Mash in a feed hopper ends up in a trough at the bottom, where metering wheels pass it to four outlets. Design that trough, which has to come off downward for cleaning. Origin: middle of its upper face.

- Hopper walls end in two upright laps, outer faces 96 mm apart, reaching down to 37 mm above the trough. They have M6 threads at x = -350, 0 and 350, 48 mm up.
- Hopper ends stand on the trough at x = ±385.
- Outlets at x = ±110 and ±330. Above each is a meter housing with a mouth 56 x 38 mm; below it a cup. Four 4.2 mm screws join them through the trough, 36 x 70 mm apart.
- Each cup has two cheeks, 100.8 mm apart, that clasp the trough's outside.
- A slide with 50 mm of travel shuts each outlet from below, clamped on an M6 press-in stud 78 mm to its right.
- Mash load 980 N.
- Yearly need: 600.

Two folds in one sheet make the trough, so it is laser-cut with all its holes and bent on the brake.

The sheet is 2 mm thick. Outside the 96 mm laps that makes 100 mm, which the cups' cheeks clasp with 0.4 mm a side. The trough's walls rise 60 mm and overlap the laps by 23 mm on the outside, so falling mash does not meet an open joint. Six 6.6 mm holes take the M6 bolts; the mash loads each with 980 / 6 = 163 N.

The ports are 50 x 38 mm: as long as the slide's travel, and as wide as the housing's mouth. Round each are four 4.5 mm screw holes, and a 6 mm hole for the stud.

The last stud stands at x = 408, outside the hopper's end, so the trough is 850 mm long and runs 40 mm past each end. It is painted.

CAD program (build123d, mm):

```python
"""Hopper floor."""

from build123d import *

SIDES = (-1, 1)
CLEAR = {4: 4.5, 5: 5.5, 6: 6.6, 8: 9, 10: 11, 12: 13.5}  # clearance holes, ISO 273
BEND_R = 2
HOPPER_L = 850
FLOOR_W, FLOOR_H, FLOOR_T = 100, 62, 2  # a trough round the metering shaft: between the hopper's laps, which are 1.5 thick, its mouth is a slot 93 wide, and mash of 300 Pa bridges 70 at most
FLOOR_BOLT_X, FLOOR_BOLT_Z = (-350, 0, 350), 48  # it comes off downward with its meters, for cleaning
PORT_L, PORT_W = 50, 38
TIERS, OUTLET_PITCH = 4, 220
OUTLET_X = [OUTLET_PITCH * (i - (TIERS - 1) / 2) for i in range(TIERS)]
METER_SCREWS = (36, 70)
GATE_STUD_X = 78
STUD_D = 6


def both_sides(half):
    """The points of a right half, followed by those of its mirror image."""
    return [*half, *((-u, v) for u, v in reversed(half))]


def grid(pitch, centre=(0, 0)):
    return [(centre[0] + i * pitch[0] / 2, centre[1] + j * pitch[1] / 2) for i in SIDES for j in SIDES]


def folded(points, thickness, radius, plane):
    """The section of a bent sheet that lies to the left of the line through the points."""
    line = [Vector(*p) for p in points]
    ways = [(b - a).normalized() for a, b in zip(line, line[1:])]
    lefts = [Vector(-w.Y, w.X) for w in ways]
    far = [p + (a + b) * (thickness / (1 + a.dot(b))) for p, a, b in zip(line, [lefts[0], *lefts], [*lefts, lefts[-1]])]
    with BuildSketch(plane) as sketch:
        Polygon(*line, *reversed(far), align=None)
        for k in range(1, len(line) - 1):
            inner, outer = (far[k], line[k]) if ways[k - 1].cross(ways[k]).Z > 0 else (line[k], far[k])
            fillet(sketch.vertices().sort_by_distance(inner)[0], radius)
            fillet(sketch.vertices().sort_by_distance(outer)[0], radius + thickness)
    return sketch.sketch


def holes(d, points):
    """Through holes along Z."""
    with Locations(*points):
        Hole(d / 2)


def floor_bolt_holes(d):
    with BuildSketch(Plane.XZ) as sketch:
        with Locations(*[(x, FLOOR_BOLT_Z) for x in FLOOR_BOLT_X]):
            Circle(d / 2)
    extrude(sketch.sketch, FLOOR_W, both=True, mode=Mode.SUBTRACT)


half = [(FLOOR_W / 2, FLOOR_H - FLOOR_T), (FLOOR_W / 2, -FLOOR_T)]
with BuildPart() as part:
    extrude(folded(both_sides(half)[::-1], FLOOR_T, BEND_R, Plane.YZ), HOPPER_L / 2, both=True)
    with BuildSketch():
        with Locations(*[(x, 0) for x in OUTLET_X]):
            RectangleRounded(PORT_L, PORT_W, BEND_R)
    extrude(amount=-FLOOR_T, mode=Mode.SUBTRACT)
    holes(CLEAR[4], [p for x in OUTLET_X for p in grid(METER_SCREWS, (x, 0))])
    holes(STUD_D, [(x + GATE_STUD_X, 0) for x in OUTLET_X])
    floor_bolt_holes(CLEAR[6])

result = part.part
```
